The jaw presses one or two bare line wires onto the base of a 100 A outdoor terminal. Datum is the axis of its M8 bolt at the base's floor. The base has grooves 1.5 mm deep, 8.5 mm to either side of the bolt, with a 3 mm radius for wires of 4 to 6 mm and a 4 mm radius for wires of 6 to 8 mm.

Raised edges stand 26.7 mm apart at the floor. The one beside the thin wire has a notch 9.7 mm wide, whose floor runs out to 17.1 mm from the bolt. The base is 23 mm long. A 16 mm washer and a nut pull the jaw down, and it must still grip when only one groove holds a wire. Forty thousand are needed a year, two for each fuse.

One wire alone tips the jaw, and so do two unequal ones; that settles its shape. An 8 mm wire holds the faces 5 mm apart at 8.5 mm from the bolt. With a flat underside, the far end of the tab would rest on the base 17 mm out on the other side. The tilt would be atan(5 / 25.5), about 11 degrees. A round 10 mm hole is too small even for that. With the jaw seated on the wire, the hole's upper edge would come to 2.6 mm from the bolt's axis, where the bolt needs 4 mm, so the jaw would bind on the bolt.

Wires of 8 and 4 mm together ask for more. With grooves 1.5 mm deep in the jaw too, their gaps would be 5 and 1 mm, 17 mm apart, and the tilt atan(4 / 17), about 13 degrees. The tab of a flat jaw would meet the base first, at 11 degrees, and leave the thin wire about 0.7 mm loose. The tab is also too weak for a foot. With 10 kN in the bolt its end would take some 2 kN, 4 mm out from the body, which makes about 670 MPa in a section of 8 x 3 mm, more than forged brass stands.

On the thin wire's side the underside, tab included, therefore slopes up at 18 degrees from 12 mm out, so that the body is the foot and not the tab. An 8 mm wire alone then tilts the jaw by about 14 degrees. To clear the bolt, the hole is a milled slot 9 mm wide and 15 mm long, with its length across the wires. Its upper edge stays 4.8 mm from the bolt's axis, and its ends stop 1 mm short of the grooves' middles.

The slope alone would leave the foot less than 0.2 mm off the base when the jaw reaches a 4 mm wire beside an 8 mm one, too little for a forging. The jaw's groove for the thin wire is therefore only 1 mm deep. The gaps are then 5 and 1.5 mm, the tilt is about 12 degrees, and the foot stays over 0.7 mm clear.

With an 8 mm wire alone the washer presses 2.5 mm from the bolt's axis, on the wire's side. Of 10 kN in the bolt the foot then takes 10 x 6 / 20.5, some 3 kN, 14.5 mm away. That bends the 14 x 10 mm of metal beside the slot with about 42 Nm, which makes 180 MPa. Forged brass starts to yield at about 140 MPa, but a solid section carries half as much again, 210 MPa, before it folds. The jaw may take a slight set, but it holds.

The back is arched, from 10 mm at the middle to about 4.2 mm at the sides. The washer bears on a crown about 11 mm wide, on 3.5 mm of metal to each side of the slot, so the jaw can rock under it. The arch also keeps about 7 mm of metal over the grooves.

The body is 26 x 23 mm. The tab is 8 mm wide, and the slope thins it from 2.7 mm at the body to 1.4 mm at its end. It drops into the notch and stops the jaw from turning. A 6 mm wire in the thin wire's groove lifts it out of the notch or nearly so; the wire, lying in the grooves of base and jaw, then stops the turning. Forged brass gives arch, tab, slope and grooves in one blow, with drafted sides; the slot is milled and the jaw tinned.

The model, in FreeCAD:

```python
"""Clamp jaw."""

import math

import FreeCAD as App
import Part
from FreeCAD import Vector

CLAMP_L = 23
CLAMP_W = 35
FORGE_DRAFT = 3
JAW_W, JAW_T, JAW_EDGE_T = 26, 10, 3.5
SLOT_W, SLOT_L = 9, 15  # the long slot lets the arched jaw rock on one conductor
FOOT_Y, FOOT_SLOPE = 12, 18  # the underside slopes up beyond the foot, so that the tab never bears
TAB_W = 8
TAB_T = 3
GROOVE_Y, GROOVES = 8.5, [(3, 1), (4, 1.5)]  # radius and depth, for conductors of 4 to 6 and of 6 to 8; the shallow one lessens the tilt


def cross_bar(at, d, length):
    """A cylinder along Y through (x, z)."""
    x, z = at
    return Part.makeCylinder(d / 2, length, Vector(x, length / 2, z), Vector(0, -1, 0))


def conductor_grooves(z, way):
    """In the face at z, which looks up (way 1) or down (-1)."""
    return [
        cross_bar((y, z + way * (r - depth)), 2 * r, 2 * CLAMP_L).rotated(Vector(0, 0, 0), Vector(0, 0, 1), 90)
        for y, (r, depth) in zip((-GROOVE_Y, GROOVE_Y), GROOVES)
    ]


def rectangle(width, length, z):
    """A rectangular wire centred on the Z axis."""
    x, y = width / 2, length / 2
    return Part.makePolygon([Vector(-x, -y, z), Vector(x, -y, z), Vector(x, y, z), Vector(-x, y, z), Vector(-x, -y, z)])


def rounded_rectangle(width, length, r, y, z):
    """A rectangular wire with round corners, centred on (0, y, z)."""
    dx, dy = width / 2 - r, length / 2 - r
    arcs = []
    for i, (sx, sy) in enumerate([(1, 1), (-1, 1), (-1, -1), (1, -1)]):
        circle = Part.Circle(Vector(sx * dx, y + sy * dy, z), Vector(0, 0, 1), r)
        arcs.append(Part.ArcOfCircle(circle, i * math.pi / 2, (i + 1) * math.pi / 2))
    edges = []
    for i, arc in enumerate(arcs):
        edges.append(arc.toShape())
        edges.append(Part.makeLine(arc.EndPoint, arcs[(i + 1) % 4].StartPoint))
    return Part.Wire(edges)


hole = True

# drafted block
inset = JAW_T * math.tan(math.radians(2 * FORGE_DRAFT))
block = Part.makeLoft(
    [rectangle(CLAMP_L, JAW_W, 0), rectangle(CLAMP_L - 2 * inset, JAW_W - 2 * inset, JAW_T)], True, True
)

# arched top
start = Vector(-CLAMP_L, -JAW_W / 2, JAW_EDGE_T)
end = Vector(-CLAMP_L, JAW_W / 2, JAW_EDGE_T)
arch = Part.Arc(start, Vector(-CLAMP_L, 0, JAW_T + 1), end).toShape()
base = Part.makePolygon([end, Vector(-CLAMP_L, JAW_W, 0), Vector(-CLAMP_L, -JAW_W, 0), start])
profile = Part.Face(Part.Wire([arch] + base.Edges))
jaw = block.common(profile.extrude(Vector(2 * CLAMP_L, 0, 0)))

# all edges but those of the bottom face
jaw = jaw.makeFillet(1.5, [e for e in jaw.Edges if e.CenterOfMass.z > 0.01])

# drafted tab
inset = TAB_T * math.tan(math.radians(FORGE_DRAFT))
tab_y = 0.5 - CLAMP_W / 4
tab = Part.makeLoft(
    [
        rounded_rectangle(TAB_W, CLAMP_W / 2, 1.5, tab_y, 0),
        rounded_rectangle(TAB_W - 2 * inset, CLAMP_W / 2 - 2 * inset, 1.5 - inset, tab_y, TAB_T),
    ],
    True,
    True,
)
jaw = jaw.fuse(tab).removeSplitter()

# sloped underside beyond the foot, tab included
slope = math.tan(math.radians(FOOT_SLOPE))
dip = -FOOT_Y * slope
wedge = Part.makePolygon([
    Vector(-CLAMP_L, 0, dip),
    Vector(-CLAMP_L, -CLAMP_W, dip),
    Vector(-CLAMP_L, -CLAMP_W, dip + CLAMP_W * slope),
    Vector(-CLAMP_L, 0, dip),
])
jaw = jaw.cut(Part.Face(wedge).extrude(Vector(2 * CLAMP_L, 0, 0)))

for groove in conductor_grooves(0, -1):
    jaw = jaw.cut(groove)
if hole:  # a slot with round ends, its length across the wires
    r, reach, low = SLOT_W / 2, (SLOT_L - SLOT_W) / 2, -JAW_T
    a, b, c, d = [Vector(x, y, low) for x, y in [(r, reach), (-r, reach), (-r, -reach), (r, -reach)]]
    slot = Part.Wire([
        Part.Arc(a, Vector(0, reach + r, low), b).toShape(),
        Part.makeLine(b, c),
        Part.Arc(c, Vector(0, -reach - r, low), d).toShape(),
        Part.makeLine(d, a),
    ])
    jaw = jaw.cut(Part.Face(slot).extrude(Vector(0, 0, 3 * JAW_T)))

result = jaw
Part.show(result)
```
